On each side of a pool robot one foot of the handle can be set further forward or back. This part guides the foot and holds the setting. Datum: the middle of its path; y is measured outward from the machine's middle plane, in mm.

- Path: an arc of radius 230, centred below; the foot must travel at least 70.
- Slider in the path: its neck is 15.8 high, with a 20 high flange behind it that ends at y 155.3. It stops at the path's ends.
- A sprung 5 mm ball in the slider pushes upward with about 16 N, at y 174. It should click at steps of 15 to 25. Its centre must stay below 7 above the path.
- Lifting load: 100 N upward on the slider, at y 173.5.
- Two tub bosses at x ±52, z −22, faces at y 167.5, for 3.5 screws.
- Surrounding covers leave a curved opening 27.2 high.
- Wet, no grease. The same part fits right and left: 50,000 a year.

Acetal slides wet without grease and springs back under the ball, so the guide is one injection moulding. It is symmetrical fore and aft; turned round, it fits the other side.

The slot spans ±11.3° at 230 mm. Behind, from y 155.6 to y 170, it narrows to a rail about 16.1 to 16.4 mm high. That carries the slider's neck with 0.3 mm of play at the tightest place, and the flange can't pull through. The lift acts 3.5 mm in front of this rail, so it presses mainly on the rail's front edge; this is to be tested.

In front of the rail the slot is 20.5 mm high, with five teeth on each edge, 5° or 20 mm apart. Their tips stand 8.3 mm from the centre line. A ledge stops the ball at 9 mm, so its centre rises to 6.5 mm at most and it can't wedge in a notch.

Two 3 mm lugs take the screws. The slot's walls draft by 0.6°, and the mould needs no slides.

CAD program (build123d, mm):

```python
"""Handle guide."""

import functools
import math
from build123d import *

DRAFT = 0.6
SLOT_R = 230
SLOT_SPAN = 11.3
GUIDE_H, GUIDE_FACE = 26, 187.5
CLEAR = {2.9: 3.2, 3.5: 3.9, 4.2: 4.6}
GUIDE_BACK, GUIDE_LUG_Y, GUIDE_LUGS = 155.6, 167.5, [(-52, -22), (52, -22)]
SLOT_H, RAIL_H, RAIL_Y, TOOTH_Y, GUIDE_TEETH = 20.5, 16.1, 170, 181, (-10, -5, 0, 5, 10)
CATCH_Y = 174
CATCH_ROOF, CATCH_LEDGE_Y = 9, CATCH_Y + 2     # deep in the upper notches the ball runs on a ledge, which keeps its centre in the slider's bore


def rounded(corners):
    """A closed wire through corners (u, v) or (u, v, radius)."""
    points, runs = [Vector(*c[:2]) for c in corners], []
    for k, (corner, p) in enumerate(zip(corners, points)):
        back, on = (points[k - 1] - p).normalized(), (points[(k + 1) % len(points)] - p).normalized()
        if len(corner) < 3 or corner[2] <= 0:
            runs.append((p, None, p))
            continue
        half = math.radians(back.get_angle(on)) / 2
        reach = corner[2] / math.tan(half)
        runs.append((p + back * reach, p + (back + on).normalized() * corner[2] * (1 / math.sin(half) - 1), p + on * reach))
    edges = []
    for (a, mid, b), (following, _, _) in zip(runs, runs[1:] + runs[:1]):
        edges += [Edge.make_three_point_arc(a, mid, b)] if mid is not None else []
        edges += [Edge.make_line(b, following)]
    return Wire(edges)


def outline(corners):
    """The face inside rounded(corners), looking up."""
    turn = sum(a[0] * b[1] - a[1] * b[0] for a, b in zip(corners, corners[1:] + corners[:1]))
    return Face(rounded(corners if turn > 0 else corners[::-1]))


def side(y):
    """The sketch plane (x, z) at this distance right of the middle; it faces outward."""
    return Plane.XZ.offset(y)


def prism(face, plane, depth, draft=0.0):
    """A face laid on a plane and drawn out by depth (backward, if negative); it narrows by the draft."""
    face = plane * face.faces()[0]
    way = plane.z_dir * depth
    face = face if face.normal_at().dot(way) > 0 else -face
    return Solid.extrude_taper(face, way, draft) if draft else Solid.extrude(face, way)


def post(at, way, d, length, draft=0.0):
    """A round boss, pin or core pin of diameter d at its root."""
    plane = Plane(at, z_dir=way)
    return Solid.make_cone(d / 2, d / 2 - length * math.tan(math.radians(draft)), length, plane) if draft else Solid.make_cylinder(d / 2, length, plane)


def polar(r, degrees, about=(0, 0)):
    return about[0] + r * math.cos(math.radians(degrees)), about[1] + r * math.sin(math.radians(degrees))


Y = Vector(0, 1, 0)


def slot_face(height, span=SLOT_SPAN):
    """The curved slot about its own middle; its arc's centre lies below."""
    with BuildSketch() as s:
        SlotArc(Edge.make_three_point_arc(*(polar(SLOT_R, 90 + a, (0, -SLOT_R)) for a in (span, 0, -span))), height)
    return s.face()


def slot_point(degrees, rise=0.0):
    """A point of the guide, this far along its arc from the middle and above its centre line."""
    return polar(SLOT_R + rise, 90 - degrees, (0, -SLOT_R))


@functools.cache
def make_guide():
    """The notched slot of one handle foot."""
    depth, lean = GUIDE_FACE - GUIDE_LUG_Y, math.tan(math.radians(DRAFT))
    with BuildPart() as guide:
        add([prism(slot_face(GUIDE_H + 0.5), side(GUIDE_LUG_Y), depth, DRAFT), prism(slot_face(RAIL_H + 5), side(GUIDE_LUG_Y), GUIDE_BACK - GUIDE_LUG_Y, DRAFT)])
        fillet(guide.edges().group_by(Axis.Y)[0], 0.8)
        with BuildSketch(side(GUIDE_LUG_Y)):    # screw lugs
            for x, z in GUIDE_LUGS:
                add(outline([(x - 5.5, z - 5, 3), (x + 5.5, z - 5, 3), (x * 0.8 + 7, z + 7), (x * 0.8 - 7, z + 7)]))
            with Locations(GUIDE_LUGS):
                Circle(CLEAR[3.5] / 2, mode=Mode.SUBTRACT)
        extrude(amount=3)
        add(prism(slot_face(SLOT_H + 2 * lean * (GUIDE_FACE - CATCH_Y)), side(GUIDE_FACE), RAIL_Y - GUIDE_FACE, DRAFT), mode=Mode.SUBTRACT)
        add(prism(slot_face(RAIL_H + 0.3), side(RAIL_Y), GUIDE_BACK - RAIL_Y, DRAFT), mode=Mode.SUBTRACT)
        for angle in GUIDE_TEETH:
            for way in (1, -1):
                root, tip = way * (SLOT_H / 2 + 0.6), way * (RAIL_H / 2 + 0.22)
                add(prism(outline([slot_point(angle - 1.25, root), slot_point(angle - 0.75, tip), slot_point(angle + 0.75, tip), slot_point(angle + 1.25, root)]), side(RAIL_Y), TOOTH_Y - RAIL_Y, DRAFT))
        lane = post((0, -RAIL_Y, -SLOT_R), -Y, 2 * (SLOT_R + CATCH_ROOF - lean * (CATCH_Y - RAIL_Y)), depth, -DRAFT)
        add(prism(slot_face(SLOT_H + 1), side(RAIL_Y), CATCH_LEDGE_Y - RAIL_Y) - lane)      # the catch's ledge
    return guide.part


result = make_guide()
```
